- Upper body of a 230 V dust-emptying tower; 100,000 a year. Live parts inside: it must not feed a flame.
- Datum: tower's centre on the floor, -x front.
- Base below: top at z 110, 158 x 268, corners 49. Its tabs, 62.5 wide, rise to z 173 at y ±131.4, with inward barbs 20 wide, z 149 to 157. Snaps on, pulls off by hand. Its air outlet, 28.6 bore, is at (0, 90) under a foam ring 42 across; a snap-in connector joins the two through the floor at (-45, 85), cut-out 8.2 x 18.2.
- Dust chamber above: four screw bosses at (±48, ±105), z 194; air socket of 34.4 bore at (0, 90), sealed by an O-ring 31 x 2 at z 197.
- Motor, 108 across, at (0, -45), in a 34 mm rubber cup; needs cooling air out at the rear.
- Mains inlet: rear cut-out 27.6 x 20.2, y 55, z 165.
- Circuit board and 24 V supply inside, undersides at z 118, on 2.2 mm screws: the board at (-66, 26), (8, 26), (-66, 66) and (8, 66), the supply at (43, 23) and (43, 87).
- Front window: oval 64 x 110, y -47, z 229.
- Lid: edge at z 310.5, 3 mm hinge pins at x 84.5, z 310, opens 100°.

Flame-retardant ABS answers the live parts, and one deep moulding replaces a frame and panels. Walls and floor are 2.5 mm. The body widens upward by 0.5° a side, to 161.6 x 271.6 mm at the lid, so the 200 mm walls leave core and cavity.

The wall steps in behind the base's tabs, so they stay within the outline: flush at the seam and, as they lean in while the body widens, 1.1 mm sunk at their tops. Blind pockets there, 1.1 mm deep, catch the barbs. Hollow pillars, 13 mm at the foot, rise to the chamber's bosses, with short screws driven up inside them.

The air riser ends in a 31.2 mm neck. In the 34.4 mm socket that leaves 1.6 mm for the 2 mm O-ring, a 20% squeeze that does not depend on height. A step at z 195.5 carries the ring.

A ring on the floor holds the motor's cup. A shroud round the motor guides the air to the rear, where eight slots of 64 x 3 mm give about 1,500 mm². Horns on the hinge knuckles stop the lid at 100°. Slides form the side openings.

The part in build123d (millimetres):

```python
"""Tower housing."""

import math
from functools import cache
from build123d import *

WALL = 2.0
THIN = 1.8
DRAFT = 0.6
SHELL_DRAFT = 0.5
PRESS = 0.04
LEAD_IN = 0.4
SMALL, LARGE = 2.2, 2.9  # thread-forming screws
BOSS = {SMALL: 5.2, LARGE: 6.4}
PILOT = {SMALL: 1.75, LARGE: 2.3}
CLEAR = {SMALL: 2.5, LARGE: 3.2}
TOWER_D = 160
TOWER_W = 270
TOWER_R = 50
TOWER_WALL = 2.5
SEAM_Z = 110
LID_Z = 310
TAB_W, TAB_TOP, TAB_Y, NOTCH_Z = 62.5, 173, 131.4, (127, 138)
BARB_W = 20
BARB_Y = (TAB_Y - 0.6, TAB_Y + 0.4)
BARB_Z = (149.2, 150, 157)
OVAL_Y, OVAL_Z, OVAL_W, OVAL_H = -47, 229, 64, 110
HINGE_X = 84.5
HINGE_Y = (12, 24, 36)
HINGE_R = 3.3
HINGE_D = 3
LID_OPEN = 100
RISER_Y = 90
TOWER_PILLARS = [(x, y) for x in (-48, 48) for y in (-105, 105)]
BLOWER_Y = -45
BLOWER_Z = 116
CHAMBER_Z = 204
LINK_AT, INLET_AT, VENT_Y, VENT_Z = (-45, 85), (55, 165), (-77, -13), (126, 170)
DOCK_BOARD_Z = 118
DOCK_SCREWS = [(-66, 26), (8, 26), (-66, 66), (8, 66)]
SUPPLY_SCREWS = [(43, 23), (43, 87)]
SIDES = (-1, 1)  # left, right


def polar(r, angle, at=(0, 0)):
    return at[0] + r * math.cos(math.radians(angle)), at[1] + r * math.sin(math.radians(angle))


def lean(height, draft=DRAFT):
    """How far a drafted wall moves over this height."""
    return height * math.tan(math.radians(draft))


def rect(x0, x1, y0, y1, r=0):
    with BuildSketch(mode=Mode.PRIVATE) as sketch:
        with Locations(((x0 + x1) / 2, (y0 + y1) / 2)):
            RectangleRounded(abs(x1 - x0), abs(y1 - y0), r) if r else Rectangle(abs(x1 - x0), abs(y1 - y0))
    return sketch.face()


def disc(d, at=(0, 0), bore=0):
    with BuildSketch(mode=Mode.PRIVATE) as sketch:
        with Locations(tuple(at)):
            Circle(d / 2)
            if bore:
                Circle(bore / 2, mode=Mode.SUBTRACT)
    return sketch.face()


def discs(d, points, bore=0):
    return [disc(d, at, bore) for at in points]


def outline(corners):
    """A polygon; a third number rounds its corner."""
    face = Face(Wire.make_polygon([c[:2] for c in corners]))
    for x, y, r in (c for c in corners if len(c) > 2):
        face = face.fillet_2d(r, [face.vertices().sort_by_distance((x, y, 0))[0]])
    return face if face.normal_at().Z > 0 else -face


def around(circles):
    """The outline that a band takes round circles (x, y, r)."""
    furthest = lambda a: max(circles, key=lambda c: c[0] * math.cos(a) + c[1] * math.sin(a) + c[2])
    touched = [furthest(math.radians(k + 0.3)) for k in range(360)]
    chain = [c for k, c in enumerate(touched) if c != touched[k - 1]]
    pairs = list(zip(chain, chain[1:] + chain[:1]))
    normals = [math.degrees(math.atan2(b[1] - a[1], b[0] - a[0]) - math.acos((a[2] - b[2]) / math.dist(a[:2], b[:2]))) for a, b in pairs]
    edges = []
    for k, (a, b) in enumerate(pairs):
        start, end = normals[k - 1], normals[k]
        edges.append(Edge.make_three_point_arc(*(polar(a[2], t, a) for t in (start, start + (end - start) % 360 / 2, end))))
        edges.append(Edge.make_line(polar(a[2], end, a), polar(b[2], end, b)))
    return Face(Wire(edges))


def slot(a, b, width):
    return around([(*a, width / 2), (*b, width / 2)])


def grown(face, by):
    return Face(face.outer_wire().offset_2d(by, kind=Kind.INTERSECTION))


def less(face, *holes):
    return face.cut(*holes).face()


def turn(shape, angle):
    return shape.rotate(Axis.Z, angle)


def prism(face, start, end, draft=DRAFT, plane=Plane.XY):
    """The face drawn along the plane's normal from start to end, narrowing by the draft on its way."""
    solid = Solid.extrude(face.moved(Pos(0, 0, start)), (0, 0, end - start))
    if draft:
        walls = [f for f in solid.faces() if abs(f.normal_at().Z) < 0.01]
        solid = solid.draft(walls, Plane((0, 0, start), z_dir=(0, 0, end - start)), draft)
    return solid.moved(plane.location)


def pad(faces, start, end, draft=DRAFT, plane=Plane.XY, mode=Mode.ADD):
    """Extrudes sketches from their root, with draft."""
    add([prism(f, start, end, draft, plane) for f in (faces if isinstance(faces, list) else [faces])], mode=mode)


def pocket(faces, mouth, bottom, draft=DRAFT, plane=Plane.XY):
    pad(faces, mouth, bottom, draft, plane, Mode.SUBTRACT)


def plate(faces, start, end, plane=Plane.XY):
    pad(faces, start, end, 0, plane)


def pierce(faces, start, end, plane=Plane.XY):
    pocket(faces, start, end, 0, plane)


def swept(profile, start=0, arc=360):
    """A profile (r, z) turned about z."""
    return turn(Solid.revolve(outline(profile).moved(Plane.XZ.location), arc, Axis.Z), start)


def lead_ins(d, points, z, into):
    """Chamfers the mouths of holes; into: 1 if they run up from z, -1 if down."""
    add([Solid.make_cone(d / 2 + LEAD_IN, d / 2 - 0.1, LEAD_IN + 0.1, Plane((*at, z), z_dir=(0, 0, into))) for at in points], mode=Mode.SUBTRACT)


def pilots(points, mouth, bottom, screw):
    pocket(discs(PILOT[screw], points), mouth, bottom, SHELL_DRAFT)
    lead_ins(PILOT[screw], points, mouth, math.copysign(1, bottom - mouth))


def bosses(points, root, tip, screw, depth=None):
    """Screw bosses, cored down to the wall or to this depth."""
    pad(discs(BOSS[screw], points), root, tip)
    pilots(points, tip, tip + math.copysign(depth, root - tip) if depth else root, screw)


def pillars(points, root, top, d):
    """Hollow pillars: a screw goes up inside each and bears under its top."""
    pad(discs(d, points), root, top)
    pocket(discs(d - 2 * THIN + lean(8), points), root - 4, top - WALL)
    pierce(discs(CLEAR[LARGE], points), top - WALL, top + 3)


ALONG_X, ALONG_Y = Plane.YZ, Plane.XZ  # sketches in (y, z) drawn along +x, and in (x, z) drawn along -y
BASE_Z = 1  # the base's lower edge, 1 above the floor
WAIST = lean(SEAM_Z - BASE_Z, SHELL_DRAFT)
FLARE = lean(LID_Z - SEAM_Z, SHELL_DRAFT) - WAIST
TOWER_FLOOR = SEAM_Z + TOWER_WALL
RISER_AT, BLOWER_AT = (0, RISER_Y), (0, BLOWER_Y)
RISER_SEAT, RISER_RING = CHAMBER_Z - 0.5, (31, 2)
RISER_TOP, RISER_GLAND = RISER_SEAT - 1.2, (CHAMBER_Z - 8.5, CHAMBER_Z - 5.5)
RISER_NECK = RISER_RING[0] + 0.2
RISER_SOCKET = RISER_NECK + 1.6 * RISER_RING[1]  # the O-ring is squeezed by a fifth between neck and socket, whatever their heights
LINK_PLAN = (LINK_AT[0] - 4, LINK_AT[0] + 4, LINK_AT[1] - 9, LINK_AT[1] + 9)


def tower_plan(more=0):
    return rect(-TOWER_D / 2 - more, TOWER_D / 2 + more, -TOWER_W / 2 - more, TOWER_W / 2 + more, TOWER_R + more)


def oval(more=0):
    run = (OVAL_H - OVAL_W) / 2
    return slot((OVAL_Y, OVAL_Z - run), (OVAL_Y, OVAL_Z + run), OVAL_W + 2 * more)


def housing_x(z):
    return TOWER_D / 2 + FLARE - lean(LID_Z - z, SHELL_DRAFT)


def housing_front(inward):
    """All that lies in front of the housing's face, moved inward by so much."""
    return prism(outline([(-110, 160), (inward - housing_x(160), 160), (inward - housing_x(300), 300), (-110, 300)]), -100, 100, 0, ALONG_Y)


def housing_front_holes():
    return [prism(oval(-4), -76.8, -100, 0, ALONG_X), prism(oval(0.15), -76.8, -100, 0, ALONG_X).intersect(housing_front(1)).solid()]


def housing_rear_holes():
    vents = [rect(*VENT_Y, z, z + 3, 1.4) for z in range(VENT_Z[0], VENT_Z[1], 6)]
    inlet = grown(rect(INLET_AT[0] - 13.7, INLET_AT[0] + 13.7, INLET_AT[1] - 10, INLET_AT[1] + 10), 0.1)
    return [prism(face, 76.5, 106, 0, ALONG_X) for face in (*vents, inlet)]


def housing_side_holes(side):
    notches = [prism(rect(s * (TAB_W / 2 - 0.5), s * (TAB_W / 2 + 1.8), *NOTCH_Z), -side * (TOWER_W / 2 - 2.4), -side * 150, 0, ALONG_Y) for s in SIDES]
    keeper = prism(rect(-BARB_W / 2 - 0.5, BARB_W / 2 + 0.5, BARB_Z[0] + 0.15, BARB_Z[2] + 0.5), -side * (BARB_Y[0] - 0.3), -side * 150, 0, ALONG_Y)  # for the tab's barb
    return [*notches, keeper, prism(disc(HINGE_D - PRESS, (HINGE_X, LID_Z)), -side * (HINGE_Y[0] - 0.5), -side * 155, 0, ALONG_Y)]


@cache
def make_tower_housing():
    floor, reach = TOWER_FLOOR, HINGE_X - housing_x(LID_Z)
    horn = polar(4.5, 90 - LID_OPEN, polar(reach - 0.05, 180 - LID_OPEN, (HINGE_X, LID_Z)))
    knuckle = outline([(HINGE_X - reach - 1, LID_Z - 9), (HINGE_X + HINGE_R, LID_Z - 2), (horn[0], LID_Z), horn, polar(reach - 0.05, 180 - LID_OPEN, (HINGE_X, LID_Z)),
                       (HINGE_X - HINGE_R + 0.2, LID_Z + HINGE_R, 2.8), (HINGE_X - HINGE_R, LID_Z), (HINGE_X - reach - 1, LID_Z)])
    with BuildPart() as part:
        pad(tower_plan(FLARE), LID_Z, SEAM_Z, SHELL_DRAFT)
        chamfer(part.edges().group_by(Axis.Z)[0], 0.5)
        pocket(tower_plan(FLARE - TOWER_WALL), LID_Z, floor, SHELL_DRAFT)
        # The wall steps in behind each of the base's tabs
        pad([rect(-TAB_W / 2 - 2.6, TAB_W / 2 + 2.6, s * (TAB_Y - 2.5), s * (TOWER_W / 2 - 1.6)) for s in SIDES], floor - 0.5, TAB_TOP + 2.8)
        pocket([rect(-TAB_W / 2 - 0.3, TAB_W / 2 + 0.3, s * (TAB_Y - 0.3), s * 145) for s in SIDES], SEAM_Z, TAB_TOP + 0.6, 0.7)
        # Inside: riser, pillars for the chamber, the motor's cup and shroud, screw bosses
        step, top, neck = RISER_GLAND[0], RISER_SOCKET / 2 - 0.15, RISER_NECK / 2
        root = top + lean(step - floor, SHELL_DRAFT)
        add(swept([(0, floor), (root, floor), (top, step), (neck, step), (neck - 0.05, RISER_TOP - LEAD_IN), (neck - LEAD_IN, RISER_TOP), (0, RISER_TOP)]).moved(Pos(*RISER_AT)))
        pocket(disc(2 * (root - WALL), RISER_AT), SEAM_Z, step - WALL, SHELL_DRAFT)
        pocket(disc(2 * (neck - WALL), RISER_AT), step - WALL, RISER_TOP, SHELL_DRAFT)
        pillars(TOWER_PILLARS, floor, CHAMBER_Z - 10, 13)
        pad(disc(38, BLOWER_AT, 33.8), floor, floor + 8)
        pad(less(disc(121, BLOWER_AT, 116), rect(40, 70, BLOWER_Y - 34, BLOWER_Y + 34)), floor, BLOWER_Z + 56)
        pad([rect(47, 78.3, BLOWER_Y + s * 33.8, BLOWER_Y + s * 36.2) for s in SIDES], floor - 0.5, BLOWER_Z + 56)
        pocket(rect(-4, 4, BLOWER_Y + 54, BLOWER_Y + 61), BLOWER_Z + 56, BLOWER_Z + 20)  # the motor's lead
        bosses([*DOCK_SCREWS, *SUPPLY_SCREWS], floor, DOCK_BOARD_Z, SMALL)
        pierce(grown(rect(*LINK_PLAN), 0.1), SEAM_Z, floor)
        # Knuckles of the lid's hinge; their horns stop it
        for side in SIDES:
            plate(knuckle, side * HINGE_Y[0], side * HINGE_Y[1], ALONG_Y)
        add([*housing_front_holes(), *housing_rear_holes(), *housing_side_holes(-1), *housing_side_holes(1)], mode=Mode.SUBTRACT)
    return part.part


result = make_tower_housing()
```
